- Carries one round panel socket on the wall of an outdoor instrument's pedestal, and closes the wall there.
- Wall: a flat machined pad, 42 wide and 44 high, with a 24 mm hole in its middle. Four M3 threads, 7 deep, stand at ±16 across and ±17 up from that middle.
- Between pad and plate lies a rubber gasket, 0.8 mm thick when squeezed.
- Socket: M17 x 1 thread, 8 mm long behind a 22 mm flange. A ring nut, 22 mm across and 4 thick, holds it from behind and must pass the pad's hole.
- Load: plugging and unplugging by hand.
- Rain and spray (IP54), -20 to +55 °C; painted surroundings.
- 24 a year.

The socket's thread sets the thickness: 8 mm less the 4 mm nut leaves at most 4 for the plate. I take 2 mm of 5052-H32 sheet, so the nut has its full thread and the plate still presses the gasket evenly between screws 32 and 34 mm apart.

The outline repeats the pad, 42 x 44 mm. Its 5 mm corners are centred on the screw holes, which leaves an even 3.3 mm of metal round each 3.4 mm hole. The middle hole is 17.2 mm, a slip fit on the thread, so the 22 mm flange covers its edge all round. Socket and nut go on at the bench, and the whole then passes into the wall.

Everything is a flat contour, so a laser cuts it in one go with no tooling.

The part in CadQuery (millimetres):

```python
"""Connector plate."""

import cadquery as cq

CLEAR = {2: 2.4, 2.5: 2.9, 3: 3.4, 4: 4.5, 5: 5.5, 6: 6.6, 8: 9}


def grid(xs, ys):
    return [(x, y) for x in xs for y in ys]


def both(size, middle=0):
    return middle - size, middle + size


PORT_W = 42
PORT_H = 44
PORT_T = 2
PORT_SCREWS = grid(both(16), both(17))
SOCKET_D = 17

thick = PORT_T
hole = SOCKET_D + 0.2

result = (
    cq.Workplane("XY")
    .box(PORT_W, PORT_H, thick, centered=(True, True, False))
    .edges("|Z")
    .fillet(5)
    .faces(">Z")
    .workplane(origin=(0, 0, thick))
    .pushPoints(PORT_SCREWS)
    .hole(CLEAR[3])
    .faces(">Z")
    .workplane(origin=(0, 0, thick))
    .hole(hole)
)
```
